This piece bolts a 750 W servo motor to a machine and carries its front ball bearing; 20,000 are needed a year. Measured from the mounting face and the shaft axis, it needs an 80 mm square face, a pilot 70 h7 and 3 mm high for a sharp-edged bore, and passage for four M6 screws on a 90 mm circle at the corners; the 47 x 14 mm bearing starts at 5.5 mm and is clamped from behind by a flat ring on three M3 screws (58 mm circle, one at the top), which also hold a 65.2 mm cap seated at 4 mm, while at 15 mm a frame with a 73 H7 bore is drawn up by four M4 bolts (82 mm circle, the first 29 degrees above horizontal on the right, seen from behind) that reach 8.2 mm in. The bearing presses with 594 N across and 207 N forward.

The piece combines bosses, pockets and a thin face at 20,000 a year, so it is die-cast in A380, and its fits and mounting face are turned.

The plate is 8 mm thick. Behind it the corners are hollowed so that the M6 heads can be reached. An undercut 0.25 mm deep at the pilot's root lets the sharp-edged bore seat flat.

The bearing seat ends at 19.3 mm, so the bearing stands 0.2 mm proud and the ring clamps it rather than the casting. A 41 mm bore leaves a lip 3 mm wide and 1.5 mm thick to take the forward thrust. The three M3 screws press on it too: at 0.6 N m they pull about 1 kN each, so it carries about 3.2 kN in all. That over π x 47 x 1.5 mm is about 14 MPa of shear, and with a lever of 1.5 mm it bends the lip's root to about 87 MPa, against some 160 MPa of yield. The screws must not be driven much tighter.

A ring pocket behind the cap's seat leaves 3 mm round the bearing and 3 mm in the floor, which avoids a thick, porous mass. Three 6 mm bridges across it carry the M3 holes. The M4 threads are 9.4 mm deep and blind, so they don't open the mounting face.

The model, in CadQuery:

```python
"""Front flange. Its origin lies in the mounting face, on the shaft axis; z runs back into the motor, and y is up."""

import math
import cadquery as cq

SLIP = 0.03  # the pilot's h7 tolerance; half of it is taken off the diameter, to draw the middle of the fit
REGISTER = 0  # the spigot that centres the flange fits the frame H7/js6: 0.01 tight to 0.04 of play
LEAD_IN = 0.4
DRAFT = 1
CORE_DRAFT = 2
CLEAR = {2: 2.4, 2.5: 2.9, 3: 3.4, 4: 4.5}  # clearance holes by thread
TAP_DRILL = {2: 1.6, 2.5: 2.05, 3: 2.5, 4: 3.3}
SIDE = 80
RELIEF_AT = 24.5  # the corners are hollowed from here on, to clear the mounting bolts
RELIEF_R = 10
EDGE_R = 1.5
BOLT_CIRCLE = 82
TIE_ANGLES = [29 + 90 * k for k in range(4)]
COVER_SCREW_ANGLES = [90 - a for a in TIE_ANGLES]
PLATE_T = 8
PLATE_R = 6.5
FLANGE_L = 15
MOUNT_CIRCLE = 90
MOUNT_D = 7
MOUNT_ANGLES = [45 + 90 * k for k in range(4)]
PILOT_D = 70
PILOT_H = 3
PILOT_RELIEF = (0.25, 0.4, 0.6)  # depth, floor and ramp of the undercut at its root, which lets a sharp-edged bore seat
RECESS_D = 66
RECESS_FLOOR = 4
RETAINER_CIRCLE = 58
RETAINER_ANGLES = [90, 210, 330]
FLANGE_POCKET = (53, 68.5, 7)  # inner and outer diameter, and floor, of the cored ring behind the recess
FLANGE_BRIDGE = 6
FLANGE_RIB = 3
FLANGE_CORE = (4.8, 11)  # diameter and depth of the cored holes in its plain lobes
TIE_THREAD = 9.4
TIE_DRILL = 10.8
FRONT_BEARING = (20, 47, 14)  # 6204, the fixed bearing
FRONT_BEARING_AT = 5.5
RETAINER_AT = FRONT_BEARING_AT + FRONT_BEARING[2]
FLANGE_END = RETAINER_AT - 0.2  # the bearing stands proud, so that the retainer clamps its outer ring
RETAINER_ID = 41  # also the bore of the shoulder before the bearing
FRAME_FRONT_BORE = 73  # takes the flange's spigot


def polar(r, angle):
    return r * math.cos(math.radians(angle)), r * math.sin(math.radians(angle))


def on_circle(d, angles):
    return [polar(d / 2, a) for a in angles]


def lean(height, angle):
    """How far a drafted wall leans over that height."""
    return height * math.tan(math.radians(angle))


def turned(*points):
    """A solid of revolution about z, its half section through (radius, z)."""
    return cq.Workplane("XZ").polyline(points).close().revolve(360, (0, 0, 0), (0, 1, 0))


def body_section():
    """The square with hollowed corners that flange and frame share."""
    inner_corners = cq.selectors.BoxSelector((-RELIEF_AT - 0.1, -RELIEF_AT - 0.1, -1), (RELIEF_AT + 0.1, RELIEF_AT + 0.1, 1))
    return (
        cq.Sketch()
        .rect(SIDE, SIDE)
        .rarray(SIDE + 2 * RELIEF_AT, SIDE + 2 * RELIEF_AT, 2, 2)
        .rect(SIDE, SIDE, mode="s")
        .reset()
        .vertices(">X or <X or >Y or <Y")
        .fillet(EDGE_R)
        .reset()
        .vertices(inner_corners)
        .fillet(RELIEF_R)
        .reset()
    )


def blind_thread(d, thread, drilled):
    """A tapped blind hole that runs down from z = 0."""
    r = TAP_DRILL[d] / 2
    return turned((0, 0), (d / 2, 0), (d / 2, -thread), (r, -thread), (r, -drilled), (0, -drilled - lean(r, 31)))


def flange_pockets():
    """Cored between three screw bridges and three ribs; the first bridge lies on +x"""
    inner, outer, _ = FLANGE_POCKET
    sketch = cq.Sketch().circle(outer / 2).circle(inner / 2, mode="s")
    for k in range(6):
        width = FLANGE_RIB if k % 2 else FLANGE_BRIDGE
        sketch = sketch.push([polar(RETAINER_CIRCLE / 2, 60 * k)]).rect(outer - inner, width, angle=60 * k, mode="s").reset()
    return sketch.vertices().fillet(1.5).reset()


def flange_cores():
    return (
        cq.Workplane("XY", origin=(0, 0, FLANGE_END))
        .placeSketch(flange_pockets())
        .extrude(FLANGE_POCKET[2] - FLANGE_END, taper=CORE_DRAFT)
        .faces("<Z")
        .edges()
        .fillet(0.8)
        .rotate((0, 0, 0), (0, 0, 1), RETAINER_ANGLES[0])
    )


pilot, spigot, seat, recess = (PILOT_D - SLIP / 2) / 2, (FRAME_FRONT_BORE - REGISTER) / 2, FRONT_BEARING[1] / 2, RECESS_D / 2
cores, tie_hole = flange_cores(), blind_thread(4, TIE_THREAD, TIE_DRILL).val()
deep, floor, ramp = PILOT_RELIEF

plate = cq.Sketch().rect(SIDE, SIDE).vertices().fillet(PLATE_R).reset()
flange = (
    cq.Workplane("XY")
    .placeSketch(plate)
    .extrude(PLATE_T, taper=DRAFT)
    .union(cq.Workplane("XY").placeSketch(body_section()).extrude(FLANGE_L, taper=DRAFT))
    .union(turned(
        (0, -PILOT_H), (pilot - LEAD_IN, -PILOT_H), (pilot, LEAD_IN - PILOT_H), (pilot, -floor - ramp), (pilot - deep, -floor), (pilot - deep, 0), (0, 0)))
    .union(turned((0, FLANGE_L), (spigot, FLANGE_L), (spigot, FLANGE_END - LEAD_IN), (spigot - LEAD_IN, FLANGE_END), (0, FLANGE_END)))
    # the recess, and behind its floor the bearing seat 47 H7
    .cut(turned(
        (0, -PILOT_H), (recess, -PILOT_H), (recess, RECESS_FLOOR), (RETAINER_ID / 2, RECESS_FLOOR), (RETAINER_ID / 2, FRONT_BEARING_AT),
        (seat, FRONT_BEARING_AT), (seat, FLANGE_END - LEAD_IN), (seat + LEAD_IN, FLANGE_END), (0, FLANGE_END)))
    .cut(cores)
)
flange = (
    flange.copyWorkplane(cq.Workplane("XY", origin=(0, 0, FLANGE_END)))
    .pushPoints(on_circle(MOUNT_CIRCLE, MOUNT_ANGLES))
    .hole(MOUNT_D)
    .pushPoints(on_circle(RETAINER_CIRCLE, RETAINER_ANGLES))
    .hole(CLEAR[3])
)
flange = (
    flange.copyWorkplane(cq.Workplane("XY", origin=(0, 0, FLANGE_L)))
    .pushPoints(on_circle(BOLT_CIRCLE, TIE_ANGLES))
    .cutEach(lambda loc: tie_hole.moved(loc), True)
    .pushPoints(on_circle(BOLT_CIRCLE, COVER_SCREW_ANGLES))
    .circle(FLANGE_CORE[0] / 2)
    .cutBlind(-FLANGE_CORE[1], taper=CORE_DRAFT)
)

result = flange
```
